Front and rear of a rotary mower's deck need a curtain that lets standing grass in and holds stones back.

Heights run down from the top of the deck's rim.

- The rim is an arc of 640 mm outside radius and 82 mm deep.
- It has nine 9 mm holes, every 9° about the middle, 14 mm down.
- A steel strip 28 mm high clamps the curtain's top from outside, over the same holes.
- The blades sweep inside the rim, with their underside 78 mm down.
- The curtain should reach 15 to 25 mm below the rim and cover at least 75° of arc.
- It must yield to tufts and stones one at a time, without opening across its full width.
- Sun, frost, wet grass, traces of petrol.

Two per deck make 600 a year, plus spares.

A flap that bends thousands of times outdoors wants a rubber that stands sun and frost. EPDM does; it swells in petrol, but here it meets only traces. I take 4 mm sheet, cut flat with a simple steel-rule die and bent round the rim by its bolts. A moulded part would gain nothing.

The curtain is 100 mm high and hangs 18 mm below the rim. The rim itself reaches 4 mm below the blades, so a flap pushed inward meets steel before it can fold into them.

Eight slits, 3 mm wide and 68 mm high, divide it into nine flaps. Most are about 98 mm wide, so a tuft lifts one or two and the others stay down. Each slit stops 32 mm from the top, 4 mm below the clamping strip, and ends round against tearing. Each flap hangs from its own 9 mm hole. The arc is 77°.

The part in OpenSCAD (millimetres):

```openscad
// Skirt.

$fn = 96;

WALL_T = 3;
DECK_R = 637;
SKIRT_T = 4;
SKIRT_H = 100;
SKIRT_ARC = 38.5;
SKIRT_SLIT = [3, 68];
STRIP_H = 28;
SKIRT_BOLTS = 9;
SKIRT_STEP = 9;
SKIRT_ANGLES = [for (i = [0 : SKIRT_BOLTS - 1]) SKIRT_STEP * (i - (SKIRT_BOLTS - 1) / 2)];

CLEARANCE_M8 = 9;
ARC_STEPS = 154;

function polar(length, degrees) = length * [cos(degrees), sin(degrees)];

function arc_points(radius, from, to) =
    [for (i = [0 : ARC_STEPS]) polar(radius, from + (to - from) * i / ARC_STEPS)];

// The plan of a rolled strip about the origin, centred on +x.
module arc_band(radius, t, half_angle) {
    polygon(concat(
        arc_points(radius + t, -half_angle, half_angle),
        arc_points(radius, half_angle, -half_angle)
    ));
}

// Places children facing outward from a cylinder about z, with their y axis up.
module radial_planes(radius, z, angles) {
    for (a = angles)
        rotate([0, 0, a])
            translate([radius, 0, z])
                rotate([90, 0, 90])
                    children();
}

// A rolled band about z, hanging from z = 0, with a hole for each skirt bolt.
module rolled_band(radius, t, half_angle, height) {
    difference() {
        translate([0, 0, -height])
            linear_extrude(height)
                arc_band(radius, t, half_angle);
        radial_planes(radius, -STRIP_H / 2, SKIRT_ANGLES)
            cylinder(d = CLEARANCE_M8, h = 4 * t, center = true);
    }
}

// An upright slot, centred on the origin.
module slot(length, width) {
    hull()
        for (side = [-1, 1])
            translate([0, side * (length - width) / 2])
                circle(d = width);
}

SLIT_ANGLES = [for (i = [0 : SKIRT_BOLTS - 2]) SKIRT_ANGLES[i] + SKIRT_STEP / 2];
SKIRT_R = DECK_R + WALL_T;

module skirt() {
    difference() {
        rolled_band(SKIRT_R, SKIRT_T, SKIRT_ARC, SKIRT_H);
        radial_planes(SKIRT_R, -SKIRT_H, SLIT_ANGLES)
            linear_extrude(4 * SKIRT_T, center = true)
                slot(2 * SKIRT_SLIT[1], SKIRT_SLIT[0]);
    }
}

skirt();
```
